The first gear of a small walking toy sits on its motor's shaft. The shaft is 2 mm across, knurled, and stands 6 mm out from the motor's mounting face, which is the datum. A fixed boss round it is 1.2 mm high.

It drives a wheel with 32 teeth, module 0.5, 20 degrees, profile shift -0.3, at 10.5 mm centres. That wheel lies 3.3 to 5.5 mm from the datum and floats by 0.25 mm each way. The ratio is 3.2 to 1. Another wheel turns across the shaft's end, 7.9 mm from the datum.

The motor idles at 1,750 rpm and stalls at 1.2 mN m. It runs dry and should be quiet. The pinion goes on with a hand press, and its place must not depend on the operator. We need 30,000 a year.

A ratio of 3.2 against 32 teeth gives 10 teeth. With so few, a profile shift of +0.3 thickens the roots, and it balances the wheel's -0.3, so the centres stay at 10.5 mm. At stall the teeth carry only 1.2/2.5 = 0.48 N, so moulded acetal serves, and it runs dry.

The bore is blind and 4 mm deep. The shaft bottoms in it, so every pinion ends up 2 mm from the motor's face, clear of the boss. At 5.1 mm long it spans 2.0 to 7.1 mm, which covers the wheel with its float and stays 0.8 mm short of the next one.

The bore is 0.06 mm under the shaft's size. Acetal relaxes in time, and the knurl then keeps the grip. About 1 mm of wall remains under the roots. The gate sits in a 0.3 mm dimple in the closed end, so its stub can't stand proud.

The model, in OpenSCAD:

```openscad
// Pinion. Its open end lies on z = 0, 2 mm from the motor's mounting face, and +z points away from the motor.

$fn = 96;
eps = 0.01;

LEAD_IN = 0.3;
MODULE = 0.5;
PINION_Z = 10;
SHIFT = 0.3;
PRESSURE_ANGLE = 20;
DEDENDUM = 1.35;
ROOT_FILLET = 0.3;
BACKLASH = 0.08;
ADDENDUM = 1;
PINION_L = 5.1;
PINION_BORE_L = 4; // the motor's shaft bottoms in the pinion
GATE_DIMPLE_D = 2.2;
GATE_DIMPLE = 0.3;
PRESS = 0.06; // interference of the acetal on the steel shaft, whose knurl holds the pinion when it relaxes
MOTOR_SHAFT_D = 2;
FLANK_STEPS = 16;

function polar(length, angle) = length * [cos(angle), sin(angle)];

// An involute spur gear's outline with rounded roots, and a tooth on +x.
module teeth() {
    pitch = MODULE * PINION_Z / 2;
    base = pitch * cos(PRESSURE_ANGLE);
    tip = pitch + MODULE * (ADDENDUM + SHIFT);
    root = pitch - MODULE * (DEDENDUM - SHIFT);
    thickness = MODULE * (PI / 2 + 2 * SHIFT * tan(PRESSURE_ANGLE)) - BACKLASH / 2;

    function roll(radius) = acos(min(base / radius, 1));
    function half(radius) =
        (thickness / (2 * pitch) + tan(PRESSURE_ANGLE) - tan(roll(radius))) * 180 / PI
        - PRESSURE_ANGLE + roll(radius);

    // radii crowd towards the base circle, where the involute bends most
    radii = [for (i = [0:FLANK_STEPS]) base + (tip - base) * pow(i / FLANK_STEPS, 2)];

    offset(r = -ROOT_FILLET * MODULE)
        offset(delta = ROOT_FILLET * MODULE)
            union() {
                circle(root);
                for (i = [0:PINION_Z - 1])
                    rotate(i * 360 / PINION_Z)
                        polygon(concat(
                            [polar(root / 2, -half(base))],
                            [for (r = radii) polar(r, -half(r))],
                            [[tip, 0]],
                            [for (i = [FLANK_STEPS:-1:0]) polar(radii[i], half(radii[i]))],
                            [polar(root / 2, half(base))]
                        ));
            }
}

// The cone that eases a hole's mouth on z = 0, the hole running to +z.
module lead_in(d, size = LEAD_IN) {
    translate([0, 0, -eps])
        cylinder(h = size + 0.1 + eps, r1 = d / 2 + size + eps, r2 = d / 2 - 0.1);
}

difference() {
    linear_extrude(PINION_L)
        teeth();
    translate([0, 0, -eps])
        cylinder(h = PINION_BORE_L + eps, d = MOTOR_SHAFT_D - PRESS);
    lead_in(MOTOR_SHAFT_D - PRESS);
    translate([0, 0, PINION_L - GATE_DIMPLE])
        cylinder(h = GATE_DIMPLE + eps, r1 = GATE_DIMPLE_D / 2 - GATE_DIMPLE, r2 = GATE_DIMPLE_D / 2 + eps);
}
```
